Wires that twist with a robot joint must not pull at their plugs. This part sits above the joint's drive board and gives two wire bundles a place to be tied.

Datum: the joint's axis, and the board's rear face as height zero. Two posts with M2.5 threads end at 5 mm height, at x = 14.75, y = ±25.55 mm. The board has a 16 mm hole on the axis and a straight edge at x = 29.5. One bundle, 6 mm thick, comes up through the hole on the axis. The other, also 6 mm, passes outside the straight edge, near x = 35. Both run along the axis where they are tied. Plugs stand on the board at (3, −15), (8.2, 13.5), (23, −9.5) and (23.5, 9.5); they must go in and out with the part in place.

Each tie may pull 20 N sideways. Three joints per arm use it, so 3,000 a year.

The plugs leave two free lanes: one between the posts and one across it along y = 0. The bracket fills just these, as a cross cut by laser from 1.52 mm stainless sheet.

A bar 6 mm wide joins the posts, with a 2.9 mm hole at each end. A strip 3 mm wide crosses it, and both its ends are bent down into tongues. The inner tongue's face is at x = 3 mm, so it touches the 6 mm bundle on the axis without pushing it aside. The outer tongue hangs 0.6 mm outside the board's edge. Both reach 6.1 mm below the bar, which gives a tie room to grip; the inner one ends inside the board's hole.

A 20 N pull at the tip bends a tongue with 20 × 6.1 / (3 × 1.52² / 6) = 105 MPa, about half the steel's yield. A pull along y on the outer tongue is worse for the strip, where it leaves the bar 13.1 mm away: it bends it with 20 × 13.1 / (1.52 × 3² / 6) = 115 MPa and twists it with 20 × 6.8 / (0.246 × 3 × 1.52²) = 80 MPa. Together that is at most √(115² + 3 × 80²) = 180 MPa, still below the yield of 205 MPa, but not by much. The bends have a 1.6 mm inside radius, about the sheet's thickness.

The model, in OpenSCAD:

```openscad
// Cable bracket large. Its z = 0 is the bar's underside, which lies on the posts, 5 mm above the board's rear face.

$fn = 96;
eps = 0.1;

clearance = 2.9;  // for the posts' M2.5 screws
bracket_t = 1.52;
bracket_bend = 1.6;
bracket_w = 6;
tongue_w = 3;
tongue_drop = 7.6;
post_angles = [60, 300];

flat = 29.5;
post_r = 29.5;
bundle = 6;  // room for the wires beside the bracket's tongues

// The outer faces of the two tongues that the wires are tied to.
inner = bundle / 2;
outer = flat + 0.6 + bracket_t;

module at_posts() {
    for (a = post_angles)
        translate([post_r * cos(a), post_r * sin(a), 0])
            children();
}

module rounded_rectangle(size, r) {
    offset(r = r)
        offset(delta = -r)
            square(size, center = true);
}

module channel() {
    difference() {
        translate([(inner + outer) / 2, bracket_t - tongue_drop])
            difference() {
                rounded_rectangle([outer - inner, 2 * tongue_drop], bracket_bend + bracket_t);
                rounded_rectangle([outer - inner - 2 * bracket_t, 2 * (tongue_drop - bracket_t)], bracket_bend);
            }
        translate([0, bracket_t - 2 * tongue_drop - eps])
            square([outer + eps, tongue_drop + eps]);
    }
}

module bar() {
    hull()
        at_posts()
            circle(d = bracket_w);
}

difference() {
    union() {
        rotate([90, 0, 0])
            linear_extrude(tongue_w, center = true)
                channel();
        linear_extrude(bracket_t)
            bar();
    }
    at_posts()
        translate([0, 0, -eps])
            cylinder(d = clearance, h = bracket_t + 2 * eps);
}
```
